One driven, sprung wheel of an indoor vehicle hangs on this part, which joins its reducer, linear guides and spring struts. From the wheel axis, on the part's back face: the reducer has a 90 mm pilot and eight M5 screws on a 109 mm circle, the first 22.5° from the x axis; four guide blocks, 50 mm long, are centred at x ±100, y -32 and +38, each with two M5 threads 32 mm apart in x; two strut forks at x ±154 have M6 threads at ±15.5 mm from that, at y -37, -3 and +31, and a 6 mm dowel at y -37. The wheel's load, 1.64 kN laden and about 2.7 kN at full travel, acts 88 mm in front of the back face, with 114 N m peak torque, at which the wheel's 45° rollers also thrust it along its axis, either way, with 114 / 0.127 = 900 N at the floor, 127 mm below the axis; the turning wheel begins 20.5 mm in front, and there is room for 180 mm to each side, 90 up and 75 down. Yearly need: 160.

Everything that mates does so on one plane, so a flat plate is enough: 358 x 140 x 15 mm, milled from 6061-T6 to keep the moving mass low, and anodised.

- The length follows from the outer fork screws at 169.5 mm: their 11 mm counterbores leave 4 mm to the edge. The height backs the full length of all four guide blocks.
- The 90 mm bore locates the reducer. Its eight screws go into threads in the plate, and at peak torque each takes 114 / (8 x 0.0545) = 260 N sideways. At full travel the wheel's load and thrust also tilt the reducer, with up to 2700 x 0.088 + 900 x 0.127 = 352 N m, which pulls a screw with at most 2 x 352 / (8 x 0.0545) = 1.6 kN; an M5 screw is tightened to about 6 kN.
- Block and fork screws enter from the wheel side in counterbores 8 mm deep. Their heads lie below the surface, so the full 5.5 mm gap to the turning wheel stays free, with 7 mm of metal under each head.
- Two blind holes of 6.1 mm slip over the fork dowels.

The model, in CadQuery:

```python
"""Carrier plate. Its back is z = 0 and the axle is Z."""

import math
import cadquery as cq

WHEEL_R = 127
AXLE_Z = WHEEL_R
EDGE = 0.5  # lead-in chamfer
CLEAR = {3: 3.4, 4: 4.5, 5: 5.5, 6: 6.6, 8: 9, 10: 11}
COUNTERBORE = {5: 10, 6: 11}
PIN_L = 12
PIN_SUNK = 7
PIN_SLIP = 6.1
PIN_ROOM = PIN_L - PIN_SUNK + 2
POST_X = 100
BLOCK_PITCH = (32, 0)
BLOCKS_Z = (95, 165)  # the wheel's overhang, 290 N m a rail at full bump and peak torque, loads each with 4.2 kN of its static 12.7
CARRIER_L = 358
CARRIER_H = 140
CARRIER_T = 15
CARRIER_R = 10
CARRIER_SINK = 8
STRUT_X = 154
LOWER_SCREWS, LOWER_SCREWS_Z = (31, 34), 124
REDUCER_PILOT = 90
REDUCER_HOLES_D = 109
SIDES = (-1, 1)


def grid(pitch, middle=(0, 0)):
    """Two or four places about a middle."""
    return sorted({(middle[0] + i * pitch[0] / 2, middle[1] + j * pitch[1] / 2) for i in SIDES for j in SIDES})


def circle_of(d, count=8, start=0):
    return [(d / 2 * math.cos(a), d / 2 * math.sin(a)) for a in (math.radians(start + 360 / count * k) for k in range(count))]


BLOCK_SCREWS = [p for side in SIDES for z in BLOCKS_Z for p in grid(BLOCK_PITCH, (side * POST_X, z - AXLE_Z))]
FORK_HOLES = [(side * LOWER_SCREWS[0] / 2, LOWER_SCREWS_Z - AXLE_Z + row * LOWER_SCREWS[1]) for side in SIDES for row in (-1, 0, 1)]
FORK_SCREWS = [(side * STRUT_X + x, y) for side in SIDES for x, y in FORK_HOLES]
FORK_PIN = (0, LOWER_SCREWS_Z - LOWER_SCREWS[1] - AXLE_Z)
FORK_PINS = grid((2 * STRUT_X, 0), FORK_PIN)
REDUCER_SCREWS = circle_of(REDUCER_HOLES_D, start=22.5)

plate = (
    cq.Workplane("XY")
    .box(CARRIER_L, CARRIER_H, CARRIER_T, centered=(True, True, False))
    .edges("|Z")
    .fillet(CARRIER_R)
    .faces(">Z")
    .workplane(origin=(0, 0, CARRIER_T))
    .hole(REDUCER_PILOT)  # H7 seat of the size 90 reducer
    .faces("|Z")
    .edges()
    .chamfer(EDGE)
    .faces(">Z")
    .workplane(origin=(0, 0, CARRIER_T))
    .pushPoints(REDUCER_SCREWS)
    .hole(5)
)
plate = plate.cut(cq.Workplane("XY").pushPoints(FORK_PINS).circle(PIN_SLIP / 2).extrude(PIN_ROOM))
for d, places in ((5, BLOCK_SCREWS), (6, FORK_SCREWS)):
    plate = (
        plate.faces(">Z")
        .workplane(origin=(0, 0, CARRIER_T))
        .pushPoints(places)
        .cboreHole(CLEAR[d], COUNTERBORE[d], CARRIER_SINK)
    )

result = plate
```
